A walking robot's knee is bent by a drive up in the thigh. This part carries the push and pull from the drive's crank to a lever on the shin.

- Two parallel journals, 22 mm in diameter, 142.2 mm apart. Each runs in a bought PTFE-lined bush, 22 × 25 × 10 mm, pressed into this part.
- Crank and lever are both 60 mm long and stay parallel. Peak torque is 320 N m, either way; rated torque is 100 N m.
- The knee turns 130°. At the ends of travel the arms come as near as 24.8° to the line between the journals.
- Along the journals there is 11.2 mm between the levers' faces and the journals' end flanges.
- Indoors, dry, no greasing.
- 40 a year.

The force peaks at the ends of travel, where the arms have least leverage: 320 / (0.060 × sin 24.8°) = 12.7 kN, in tension or compression.

I mill it from 7075-T6 plate and anodise it; 40 a year don't repay a forging die. It is 10 mm thick, as long as the bushes, which leaves 1.2 mm of side clearance in the 11.2 mm space.

The eyes are the weak place. With a 16 mm outer radius round a 25 mm bore, 3.5 mm of wall is left on each side: 12.7 kN over 2 × 3.5 × 10 mm² is 182 MPa on average. At the edge of the bore it is about twice that, some 360 MPa, still under the alloy's yield of about 500 MPa. But a walking leg repeats its load millions of times, and for that 7075-T6 stands an alternating stress of only about 160 MPa, less once it is anodised and has a bush pressed in. At the rated 100 N m, even at the ends of travel, the edge goes from nothing to about 114 MPa and back, which alternates by 57 MPa. A full peak there alternates by about 180 MPa, which is too much for endless life: such peaks must stay rare, and the eyes are where cracks would start. Between the eyes the sides curve in to an 18 mm neck, where the stress is only 71 MPa, so the metal there would be dead weight. The bushes see 12.7 kN / (22 × 10) = 58 MPa. The shape is symmetrical, so it can't be fitted the wrong way round.

The part in CadQuery (millimetres):

```python
"""Knee link."""

import math
import cadquery as cq

KNEE_DRIVE_Y, KNEE_DRIVE_Z = 0, 612
KNEE_Y, KNEE_Z = 8, 470

KNEE_SPAN = math.hypot(KNEE_DRIVE_Y - KNEE_Y, KNEE_DRIVE_Z - KNEE_Z)
LINK_BUSH = 25
LINK_T = 10
LINK_EYE = 16
WAIST_X, WAIST_R = 22, 13

# Tangent points of the straight flanks on the lower eye and the waist arc
mid = KNEE_SPAN / 2
a = math.atan2(mid, WAIST_X) - math.acos((LINK_EYE + WAIST_R) / math.hypot(WAIST_X, mid))
ex, ey = LINK_EYE * math.cos(a), LINK_EYE * math.sin(a)
wx, wy = WAIST_X - WAIST_R * math.cos(a), mid - WAIST_R * math.sin(a)

link = (
    cq.Workplane("XY")
    .moveTo(-ex, ey)
    .threePointArc((0, -LINK_EYE), (ex, ey))
    .lineTo(wx, wy)
    .threePointArc((WAIST_X - WAIST_R, mid), (wx, KNEE_SPAN - wy))
    .lineTo(ex, KNEE_SPAN - ey)
    .threePointArc((0, KNEE_SPAN + LINK_EYE), (-ex, KNEE_SPAN - ey))
    .lineTo(-wx, KNEE_SPAN - wy)
    .threePointArc((WAIST_R - WAIST_X, mid), (-wx, wy))
    .close()
    .extrude(LINK_T)
    .faces(">Z")
    .workplane(origin=(0, 0, 0))
    .pushPoints([(0, 0), (0, KNEE_SPAN)])
    .hole(LINK_BUSH)
)

result = link
```
